Design the cover that keeps dirt and fingers out of a gripper's drive pocket, to IP40. It lies in a round recess in the housing, 28.8 mm across, whose floor is 2.0 mm behind the finger faces; nothing may stand in front of those faces.

A fixed tube with an 8.3 mm nose comes through the middle, to 0.8 mm behind the finger faces. From 2.2 mm behind those faces it widens over a length of 1.3 mm to 9.3 mm across, and the cover must keep it from coming out. The drive pocket is 16.4 mm across. Three jaws, 120 degrees apart, slide past. Each has a nose that runs 0.2 mm behind the recess floor and starts 8.6 mm from the centre when closed, and a full-height part that starts at 15.7 mm. Opening moves them 2.6 mm outward. With the jaws open, the wedge that drives them comes just as near to the recess floor as their noses, and its hooks fill the slots in the noses. Between the jaws the housing offers solid land for fixing. There is no load beyond handling and a pull on the tube.

This is a flat part with a simple outline, so it is laser-cut from stainless 304 sheet, which needs no coating. Its screw holes are drilled and countersunk in a jig.

The sheet is 1.5 mm thick and ends 0.5 mm behind the finger faces. The 90 degree countersinks are 1.0 mm deep, so 0.5 mm of straight hole remains; in 1 mm sheet they would end in a knife edge.

The disc is 28.4 mm across, 0.2 mm a side inside its recess. Three flats at 13.9 mm from the centre clear the jaws' full-height parts by 1.8 mm when closed. With the jaws open, their noses start at 11.2 mm, so the cover still overlaps them by 2.7 mm.

The centre hole is 8.6 mm: it clears the nose by 0.15 mm a side and holds back the 9.3 mm tube. A loose tube comes 0.59 mm forward before its cone meets the hole, and its nose then stops 0.21 mm behind the finger faces. In an 8.8 mm hole it would come 0.85 mm forward, and its nose would stand 0.05 mm in front of the faces. Cut 0.1 mm too wide, the 8.6 mm hole still stops the nose 0.08 mm behind them; cut 0.1 mm too narrow, it still clears the nose by 0.1 mm a side. Three M2 countersunk screws at 10 mm radius go into the land between the jaws.

CAD program (FreeCAD, mm):

```python
"""Front cover. z = 0 is its front, 0.5 mm behind the finger faces; z rises towards the housing."""

import FreeCAD as App
import Part
from FreeCAD import Vector
from math import acos, cos, degrees, radians, sin

JAW_ANGLES = (90, 210, 330)
FLAT_ANGLES = tuple((a + 180) % 360 for a in JAW_ANGLES)
FAR_SIDE = JAW_ANGLES[0]
COVER_D = 28.4
COVER_FLAT = 13.9
COVER_T = 1.5
COVER_HOLE_D = 8.6  # clears the tube's nose, and stops a loose tube behind the finger faces, even if cut 0.1 off size
COVER_SINK_D = 4.4
COVER_CLEAR_D = 2.4
COVER_SCREW_R = 10


def polar(r, angle, z=0):
    return Vector(r * cos(radians(angle)), r * sin(radians(angle)), z)


# Round outline with three flats
r = COVER_D / 2
half = degrees(acos(COVER_FLAT / r))  # half the angle that a flat spans
edges = []
for i in range(3):
    a = FAR_SIDE + 120 * i
    start, end = polar(r, a - half), polar(r, a + half)
    edges.append(Part.LineSegment(start, end).toShape())
    edges.append(Part.Arc(end, polar(r, a + 60), polar(r, a + 120 - half)).toShape())
cover = Part.Face(Part.Wire(edges)).extrude(Vector(0, 0, COVER_T))

# Centre hole, and screw holes with 90 degree countersinks in the front
tools = [Part.makeCylinder(COVER_HOLE_D / 2, COVER_T)]
sink_depth = (COVER_SINK_D - COVER_CLEAR_D) / 2
for a in FLAT_ANGLES:
    place = polar(COVER_SCREW_R, a)
    tools.append(Part.makeCylinder(COVER_CLEAR_D / 2, COVER_T, place))
    tools.append(Part.makeCone(COVER_SINK_D / 2, COVER_CLEAR_D / 2, sink_depth, place))
for tool in tools:
    cover = cover.cut(tool)

result = cover.removeSplitter()
Part.show(result)
```
